In a robot joint this part carries the gear's slow output to the next link, with up to 204 N m of torque and as much bending, and closes the gear's grease space. Measured outward from the gear's end face, it meets that face (85 across, a 67 bore 2.5 deep, a 67 x 1 O-ring in a groove round that bore, 16 M4 threads on a 76 circle, a 4 mm dowel midway between two of them) and the link's socket, 100 in bore and 12.5 deep, whose mouth lies 8 out; the socket's 16 M4 screws enter 14 out, leaning 8°, and a slot for a 5 mm dowel lies 12 out, in line with the gear's dowel. On the axis it holds a 19 mm lead tube (19.06 where it is pressed in) and a 22 x 28 x 4 shaft seal that reaches from 2 out to 2 in, and a sliding ring of 104 bore runs round it from 3 to 8 out; 1,800 are needed a year.

Torque passes by friction at the gear's face: 204 N m on a 38 mm radius is 5.4 kN, or 336 N for each of the 16 screws, so at a friction of 0.15 each needs about 2.2 kN of clamping.

I turn it from 7075-T6, which gives the M4 threads in the spigot more strength than 6061. Nearly every fit is coaxial, so turning from both ends suits it; the screw holes are then drilled, and the leaning threads tapped in a jig.

The spigot is 99.95 across and 12 long. Its 84 bore lets the gear screws' heads pass, which reach 83 across on their 76 circle. The plate between is 11 thick. A 66.96 pilot, 2 high, centres it in the gear, and a reamed hole holds the 4 mm dowel.

The tube has a 9 mm long press seat. The seal sits in a 28 mm counterbore behind it, 4 deep. A 103.8 collar carries the sliding ring.

CAD program (CadQuery, mm):

```python
"""Large output flange. The gear's end face lies at z = 7, and outward from it is -z."""

from math import cos, radians, sin
import cadquery as cq

SEAM = 1  # between two links that turn on each other
FIT = 0.04  # play of a pilot in its bore
SLIP = 0.05  # play of a spigot in its socket
DOWEL_GRIP = 0.02  # of a dowel in the piece that holds it
LEAD_IN = 0.5
PITCH = 0.7
CLEARANCE = 4.5

# The coupling
seat, width, socket, spigot_bore = 109, 12, 100, 84
screw, screws = 4, 16
coupling_dowel, dowel_depth = 5, 4.5
COUPLING_THREAD = 7.5
SCREW_LEAN = 8
CLOCK_Z = 4

# The flange
output_z, flange_z = 7, -4
collar, collar_z = 104, 4
output_pilot, output_circle, output_screws = 67, 76, 16
dowel, tube, spline_d = 4, 19, 85
nose_seal_d, nose_seal_width = 28, 4
PILOT_HEIGHT = 2
pilot_end = output_z + PILOT_HEIGHT
tube_stop = pilot_end - nose_seal_width
end = -SEAM - width
plate = output_z - flange_z

spigot_r = (socket - SLIP) / 2
collar_r = (collar - 0.2) / 2
pilot_r = (output_pilot - FIT) / 2

part = (
    cq.Workplane("XZ")
    .polyline([
        (tube / 2, flange_z),
        (spigot_bore / 2, flange_z),
        (spigot_bore / 2, end + LEAD_IN),
        (spigot_bore / 2 + LEAD_IN, end),
        (spigot_r - LEAD_IN, end),
        (spigot_r, end + LEAD_IN),
        (spigot_r, -SEAM),
        (collar_r, -SEAM),
        (collar_r, collar_z - LEAD_IN),
        (collar_r - LEAD_IN, collar_z),
        (spline_d / 2, collar_z),
        (spline_d / 2, output_z),
        (pilot_r, output_z),
        (pilot_r, pilot_end - 0.3),
        (pilot_r - 0.3, pilot_end),
        (nose_seal_d / 2 + 0.3, pilot_end),
        (nose_seal_d / 2, pilot_end - 0.3),
        (nose_seal_d / 2, tube_stop),
        (tube / 2 + 0.3, tube_stop),
        (tube / 2, tube_stop - 0.3),
    ])
    .close()
    .revolve(360, (0, 0, 0), (0, 1, 0))
)

# Output screws and their dowel
flange_face = cq.Workplane("XY", origin=(0, 0, flange_z))
part = part.cut(
    flange_face
    .polarArray(output_circle / 2, 180 / output_screws, 360, output_screws)
    .circle(CLEARANCE / 2)
    .extrude(plate)
)
part = part.cut(
    flange_face.center(output_circle / 2, 0).circle((dowel - DOWEL_GRIP) / 2).extrude(plate)
)

# Coupling screws: leaning threads in the spigot, each with its tap drill
lean = radians(SCREW_LEAN)
depth = (seat - socket) / 2 - 0.2
screw_plane = cq.Plane(
    origin=(seat / 2 - depth * cos(lean), 0, -SEAM - width / 2 + depth * sin(lean)),
    xDir=(0, 1, 0),
    normal=(-cos(lean), 0, sin(lean)),
)
thread = cq.Workplane(screw_plane).circle(screw / 2).extrude(COUPLING_THREAD)
tap_drill = cq.Workplane(screw_plane).circle((screw - PITCH) / 2).extrude(COUPLING_THREAD + 3 * PITCH)
tapped = thread.union(tap_drill)
for k in range(screws):
    part = part.cut(tapped.rotate((0, 0, 0), (0, 0, 1), (k + 0.5) * 360 / screws))

# Clocking dowel
part = part.cut(
    cq.Workplane("YZ", origin=(socket / 2, 0, -SEAM - CLOCK_Z))
    .circle((coupling_dowel - DOWEL_GRIP) / 2)
    .extrude(-dowel_depth)
)

result = part
```
